The digging bucket of a hand-posed excavator model hangs on the end of the stick and is turned by a link.

Datum: the bucket's pivot pin, with the teeth forward and the bucket's body above the pin, as when the arm is raised.

- The stick's end is 6 mm wide and turns freely on a 2 × 10 mm dowel at the datum.
- The link is also 6 mm wide. It turns on a second such dowel, 5 mm aft and 8 mm up.
- Both dowels are held by the bucket.
- Load: 5 N up or down at the teeth, which may be no more than 38 mm from the pivot. With the bucket fully curled, the link then pulls with up to 41 N.
- It should look about a third as wide as the machine, whose tracks span 90 mm.
- No wall under 0.6 mm. Indoors. 25 a year.

A third of 90 mm gives a bucket 30 mm wide. It is printed in resin, teeth upward, and painted light grey. Hollow shell, ears and teeth come out as one piece, with no joints in the load path.

The side walls are 1 mm thick and the curved back about 1.2 mm. Five teeth, 2.6 mm wide, stand at 6.7 mm pitch and reach 34 mm from the pivot. If one tooth takes the whole 5 N at its tip, the weakest section, 1.5 mm behind it and 1.4 mm deep, sees about 9 MPa.

Two ears, 6.4 mm apart inside, leave 0.2 mm on each side of stick and link. Bosses bring them to 10 mm overall, the length of the dowels. Both holes are reamed in line to 1.98 mm, so the dowels press in. At 34 mm reach the link pulls with 37 N, shared by both ears, about 5 MPa on the holes.

Raised side cutters, wear strips and a small lifting eye complete the look.

CAD program (FreeCAD, mm):

```python
"""Bucket."""

import math

import FreeCAD as App
import Part
from FreeCAD import Vector

PIN_TIGHT = 1.98
BOSS = 3.6
PLAY = 0.2
LUG_IN, LUG_OUT, LUG_BOSS = 3, 4.3, 5  # half widths: the ears' inner and outer faces, each less PLAY, and the ends of their bosses
EAR = (5, 8)
BUCKET_W, TEETH = 30, 5
WEAR_STRIPS, BUCKET_EYE = ((9.1, 23.6, 58), (3.6, 27.9, 22), (-3.5, 28.5, -8)), (11.4, 22.6)


def outline(*corners):
    """A face through corners (x, z) or (x, z, radius), the first one sharp."""
    points = [Vector(c[0], 0, c[1]) for c in corners]
    edges = []
    last = points[0]
    for i in range(1, len(corners)):
        corner = points[i]
        if len(corners[i]) == 3:
            radius = corners[i][2]
            back = (points[i - 1] - corner).normalize()
            ahead = (points[(i + 1) % len(points)] - corner).normalize()
            half_angle = back.getAngle(ahead) / 2
            length = radius / math.tan(half_angle)
            start, end = corner + back * length, corner + ahead * length
            middle = corner + (back + ahead).normalize() * (radius / math.sin(half_angle) - radius)
            edges.append(Part.LineSegment(last, start).toShape())
            edges.append(Part.Arc(start, middle, end).toShape())
            last = end
        else:
            edges.append(Part.LineSegment(last, corner).toShape())
            last = corner
    edges.append(Part.LineSegment(last, points[0]).toShape())
    return Part.Face(Part.Wire(edges))


def disc(d, point):
    circle = Part.Circle(Vector(point[0], 0, point[1]), Vector(0, -1, 0), d / 2)
    return Part.Face(Part.Wire([circle.toShape()]))


def across(face, width):
    return face.translated(Vector(0, width / 2, 0)).extrude(Vector(0, -width, 0))


def both_sides(face, inner, outer):
    side = across(face, outer - inner)
    middle = (inner + outer) / 2
    return [side.translated(Vector(0, y, 0)) for y in (middle, -middle)]


half = BUCKET_W / 2
mouth = (-20.3, 19), (-2.1, 6.8, 2), (1.2, 6.3, 0.8)
part = across(outline(*mouth, (4.2, 13.2, 3), (11.2, 15.6, 3.6), (10, 28.2, 8.6), (-6.5, 29.6, 16), (-20.7, 19.6)), BUCKET_W - 1)
rims = [e for e in part.Edges if abs(e.Vertexes[0].Y - e.Vertexes[-1].Y) < 0.01 and e.CenterOfMass.z > 13.5]
part = part.makeFillet(0.4, rims)
part = part.fuse(both_sides(outline(*mouth, (4, 12.7), (-3.4, 14.9, 3), (-16, 22.6)), half - 0.6, half))  # side cutters
for x, z, angle in WEAR_STRIPS:
    strip = Part.makeBox(2, BUCKET_W - 5, 1.2, Vector(-1, -(BUCKET_W - 5) / 2, -0.6))
    part = part.fuse(strip.rotated(Vector(0, 0, 0), Vector(0, 1, 0), angle).translated(Vector(x, 0, z)))
part = part.cut(across(outline((-22.5, 17.8), (-3, 4), (-0.4, 5.5), (3.3, 14.1, 4), (10, 16.4, 2.6), (9, 27.1, 7.4), (-6.2, 28.4, 15),
                               (-19.3, 19.2)), BUCKET_W - 3))
tooth = across(outline((-28.8, 18), (-25, 18), (-19.6, 18.6), (-14.5, 23), (-15.7, 24.9, 0.6), (-27.7, 19.2), (-28.8, 18.6)), 2.6)
pitch = (BUCKET_W - 3.2) / (TEETH - 1)
for i in range(TEETH):
    part = part.fuse(tooth.translated(Vector(0, (i - (TEETH - 1) / 2) * pitch, 0)))
part = part.fuse(both_sides(outline((-2.6, 7.6), (-2.6, -3.4, 2.5), (2.5, -2.4, 3), (11.4, 8, 20), (10.5, 19), (9.2, 15.4), (3.8, 13.6), (0.6, 7.2)),
                            LUG_IN + PLAY, LUG_OUT + PLAY))
for point in ((0, 0), EAR):
    part = part.fuse(both_sides(disc(BOSS, point), LUG_OUT, LUG_BOSS))
part = part.fuse(across(outline((10.1, 19.5), (14.6, 22.6, 1.5), (8.2, 25.4), (9.6, 22.6)), 1.6))  # lifting eye
part = part.cut(across(disc(1.2, BUCKET_EYE), 1.6))
for point in ((0, 0), EAR):
    part = part.cut(across(disc(PIN_TIGHT, point), 2 * LUG_BOSS))

result = part.removeSplitter()
Part.show(result)
```
